- Closes the exhaust chamber in the top of a manifold's end block. The same part must fit both ends of the manifold.
- x is from the block's port face, y from its middle (it is 20 mm wide), z from its top.
- A gasket round the chamber, at x 24.4–69.6 and y ±7.3, stands 0.3 mm proud.
- M3 inserts at x 20.5 and 73.5, y 0; their screws take 0.4 N m.
- At x 11 a wire pin lies 0.3 mm below the block's top and must not rise.
- The valve next door reaches z 8.7 and should end level with the cover. It bulges to y 9.4 at x 58.5 on one end block, and to y −9.4 at x 21.5 on the other. The head of its screw stands out of the bulge, to y 9.2 and −9.2.
- If the exhaust is shut during the 10 bar test: 45.2 × 14.6 mm² × 1.0 MPa = 660 N.
- Hosed down; 40,000 a year.

The cover has to be 8.7 mm high to end level with the valves, but a solid block of resin that thick would sink as it cools. It is therefore moulded in PBT with 30% glass as a 2.5 mm roof, with pockets 6.2 mm deep below. Cross ribs of 1.6 mm part the four middle pockets.

The long walls beside these pockets are 3.6 mm thick, except at a hollow. They give the gasket a flat land and stiffen the cover between its screws, 53 mm apart. Each screw clamps with 0.4 / (0.2 × 0.003) = 667 N, so the two hold twice the air's 660 N. How far the middle lifts at that load is to be tested.

Both long sides have a hollow 1 mm deep, one at x 21.5 and one at x 58.5. Each end block uses one of them, so one mould serves both. The underside is left solid up to x 12.5, over the wire pin. The screw heads are sunk.

The model, in build123d:

```python
"""Cover. Here z is from the block's sole, so the block's top, the brief's z 0, lies at 44.8."""

from build123d import *

TOP = 53.5  # valves and covers end level
DRAFT = 0.5
WALL = 2.5
M3_CLEAR, HEAD_BORE = 3.4, 6.4
MOUNT_Y = 6
MOUNTS = [(21.5, MOUNT_Y), (58.5, -MOUNT_Y)]
CLIP_X = 11
END_W = 20
PAD_Z = 44.8
MARK_DEPTH = 0.3
CROSSOVER = (26, 68, -5.7, 5.7)
COVER_X, COVER_SCREWS, COVER_SEAT, COVER_ARROW = (9.5, 83.5), (20.5, 73.5), 51, 29.7
RELIEF_W = 6.8
RELIEF_H = 1


def level(z):
    return Plane.XY.offset(z)


def span(u0, u1, v0, v1, r=0, mode=Mode.ADD):
    """A rectangle given by its edges."""
    with Locations(((u0 + u1) / 2, (v0 + v1) / 2)):
        return RectangleRounded(u1 - u0, v1 - v0, r, mode=mode) if r else Rectangle(u1 - u0, v1 - v0, mode=mode)


def relief(x, y, mode=Mode.SUBTRACT):
    """The hollow in a flank that clears the neighbour's screw."""
    with Locations(Location((x, y), 0 if y < 0 else 180)):
        Trapezoid(RELIEF_W, RELIEF_H, 50, align=(Align.CENTER, Align.MIN), mode=mode)


half = END_W / 2 - 0.1
with BuildPart() as cover:
    with BuildSketch(level(PAD_Z)):
        span(*COVER_X, -half, half, 0.8)
        relief(MOUNTS[0][0], -half)
        relief(MOUNTS[1][0], half)
    extrude(amount=TOP - PAD_Z)
    draft(cover.faces().filter_by(Axis.Z, reverse=True), level(PAD_Z), DRAFT)
    fillet(cover.edges().group_by(Axis.Z)[-1], 0.4)
    with BuildSketch(level(PAD_Z)):  # ribbed underside
        with Locations(((CROSSOVER[0] + CROSSOVER[1]) / 2, 0)), GridLocations(10.8, 0, 4, 1):
            RectangleRounded(9.2, 12.6, 1)
        span(CLIP_X + 1.5, COVER_SCREWS[0] - 4.7, WALL - half, half - WALL, 1)
        span(COVER_SCREWS[1] + 4.7, COVER_X[1] - 2, WALL - half, half - WALL, 1)
        with Locations(*[(x, y) for x in COVER_SCREWS for y in (-6, 6)]):
            RectangleRounded(5, 2.4, 1)
    extrude(amount=TOP - PAD_Z - WALL, taper=DRAFT, mode=Mode.SUBTRACT)
    with Locations(*[(x, 0, TOP) for x in COVER_SCREWS]):
        CounterBoreHole(M3_CLEAR / 2, HEAD_BORE / 2, TOP - COVER_SEAT)
    with BuildSketch(level(TOP)):
        with Locations((COVER_ARROW, 0)):
            RegularPolygon(1.8, 3, rotation=90)
    extrude(amount=-MARK_DEPTH, mode=Mode.SUBTRACT)

result = cover.part
```
